We need the front end wall of a small rover's body, two a year, which joins floor, sides and roof and carries a camera column. Heights are from the rocker pivot axis, widths from the centreline, depths back from the wall's front face. The floor's top is at −48, with M4 screws at ±55, 12 deep; the roof's underside is at 125.5, with M4 at ±27, 30 deep. The sides lean in 10° and stand ±82.2 apart at height 0, with M4 screws 18 deep at heights 96 and −22. The column bolts on in front with M4 at ±36, height −25, and ±28, height 54.5; with its camera it weighs 250 g, up to 100 mm ahead. Its leads, with plugs up to 7 × 10 mm, pass at 34 across, to the left as seen from the front, height 12. Foam will close the corners against sand.

The wall has to offer threads in five directions, so I make it a shallow pan: 2 mm 5052-H32, laser cut, with four flanges bent back and then powder coated. 5052 bends well at an inner radius of one thickness. The flanges are 20 mm deep at the floor, 26 mm at the sides and 38 mm at the roof, which leaves 8 mm of metal beyond each screw's centre. They stop short of one another at the corners, so each can be bent freely, and the foam covers those gaps.

All twelve threads are M4 clinch nuts, since 2 mm sheet holds too little thread and nobody can reach a loose nut once the body is shut. The camera's load is slight: 2.5 N × 100 mm over the 79.5 mm between the screw rows gives about 3 N. A 14 mm hole passes the largest plug, 12.2 mm across its corners, and takes a split grommet afterwards.

CAD program (FreeCAD, mm):

```python
"""Front wall, lying on its front face: x runs across, to the left as seen from the front, y is the height from the rocker pivot axis and z the depth."""

import FreeCAD as App
import Part
from FreeCAD import Vector
from math import cos, radians, sin, tan

ROOF_Z = 127
ROOF_W = 126
LEAN = 10
SKIN, SHEET = 1.5, 2
CHASSIS_L, FLOOR_Z = 300, -50
WINDOW_X = 80
WINDOW_DOWN = 91
SOLAR_BOARD = (116, 132, 1.6)
SOLAR_SCREWS = (104, 120)
ROOF_SCREWS = (240, 54)
WALL_SCREWS = (276, 110)
GROMMET_AT = (34, 12)
COLUMN_FOOT = -38
COLLAR_Z = 47.5
COLLAR_H = 14
BASE_EARS = 72
COLLAR_EARS = 56
CLINCH_HOLE = {2.5: 4.2, 3: 4.2, 4: 5.4, 5: 6.4}
UP = Vector(0, 0, 1)


def polar(r, angle):
    return r * cos(radians(angle)), r * sin(radians(angle))


def pair(span, y=0):
    return [(-span / 2, y), (span / 2, y)]


def flange(fold, t):
    """A flange with its bend, drawn at its end a and extruded to its end b."""
    a, b, angle, length = fold
    start, end = Vector(*a), Vector(*b)
    out = (end - start).normalize().cross(UP)

    def arc(r, share):
        x, y = polar(r, angle * share - 90)
        return start + out * x + UP * (2 * t + y)

    x, y = polar(length, angle)
    run = out * x + UP * y
    outer, inner = arc(2 * t, 1), arc(t, 1)
    section = Part.Wire([
        Part.Arc(arc(2 * t, 0), arc(2 * t, 0.5), outer).toShape(),
        Part.LineSegment(outer, outer + run).toShape(),
        Part.LineSegment(outer + run, inner + run).toShape(),
        Part.LineSegment(inner + run, inner).toShape(),
        Part.Arc(inner, arc(t, 0.5), arc(t, 0)).toShape(),
        Part.LineSegment(arc(t, 0), arc(2 * t, 0)).toShape(),
    ])
    return Part.Face(section).extrude(end - start)


def flange_holes(fold, spots, d, t):
    """Holes through a flange, placed from the middle of the line where its bend ends: x runs from b to a, y up the flange."""
    a, b, angle, length = fold
    start, end = Vector(*a), Vector(*b)
    along = (end - start).normalize()
    out = along.cross(UP)
    c, s = polar(1, angle)
    inward = UP * c - out * s
    rise = out * c + UP * s
    middle = (start + end) * 0.5 + (UP - inward) * (2 * t)
    return [Part.makeCylinder(d / 2, t, middle - along * x + rise * y, inward) for x, y in spots]


def setback(angle, t):
    return 2 * t * tan(radians(angle / 2))


def on_side(down, inward):
    """How far across (x) and how high (y) a point is that lies down a side panel and inward of its outer face."""
    lean = radians(LEAN)
    return ROOF_W / 2 + down * sin(lean) - inward * cos(lean), ROOF_Z - down * cos(lean) - inward * sin(lean)


def mirrored(point):
    return -point[0], point[1]


WALL_BEND = setback(90, SHEET)
WALL_SIDE = (159, 9)  # how far down the side panel its flange ends and starts
WALL_LOW, WALL_HIGH = (on_side(down, SKIN + SOLAR_BOARD[2] + WALL_BEND) for down in WALL_SIDE)
WALL_FOOT, WALL_HEAD = (80, FLOOR_Z + SHEET + WALL_BEND), (52, ROOF_Z - SKIN - WALL_BEND)
# each fold: a, b, angle, length
WALL_FOLDS = [(WALL_LOW, WALL_HIGH, 90, 22), (mirrored(WALL_HIGH), mirrored(WALL_LOW), 90, 22),
              (mirrored(WALL_FOOT), WALL_FOOT, 90, 16), (WALL_HEAD, mirrored(WALL_HEAD), 90, 34)]
WALL_SIDE_NUTS = [(WINDOW_DOWN + k * SOLAR_SCREWS[1] / 2 - sum(WALL_SIDE) / 2, CHASSIS_L / 2 - WINDOW_X - SOLAR_SCREWS[0] / 2 - WALL_BEND) for k in (-1, 1)]
WALL_NUTS = [WALL_SIDE_NUTS, [mirrored(p) for p in WALL_SIDE_NUTS], pair(WALL_SCREWS[1], (CHASSIS_L - WALL_SCREWS[0]) / 2 - WALL_BEND),
             pair(ROOF_SCREWS[1], (CHASSIS_L - ROOF_SCREWS[0]) / 2 - WALL_BEND)]
BASE_SPOTS, COLLAR_SPOTS = pair(BASE_EARS, COLUMN_FOOT + 13), pair(COLLAR_EARS, COLLAR_Z + COLLAR_H / 2)
GROMMET_D = 14

half = [WALL_FOOT, WALL_LOW, WALL_HIGH, WALL_HEAD]
outline = [Vector(x, y, 0) for x, y in half + [mirrored(p) for p in reversed(half)]]
sheet = Part.Face(Part.makePolygon(outline + outline[:1])).extrude(Vector(0, 0, SHEET))
wall = sheet.multiFuse([flange(fold, SHEET) for fold in WALL_FOLDS]).removeSplitter()

holes = []
for fold, spots in zip(WALL_FOLDS, WALL_NUTS):
    holes += flange_holes(fold, spots, CLINCH_HOLE[4], SHEET)
for x, y in BASE_SPOTS + COLLAR_SPOTS:
    holes.append(Part.makeCylinder(CLINCH_HOLE[4] / 2, SHEET, Vector(x, y, 0)))
holes.append(Part.makeCylinder(GROMMET_D / 2, SHEET, Vector(*GROMMET_AT, 0)))

result = wall.cut(holes)
Part.show(result)
```
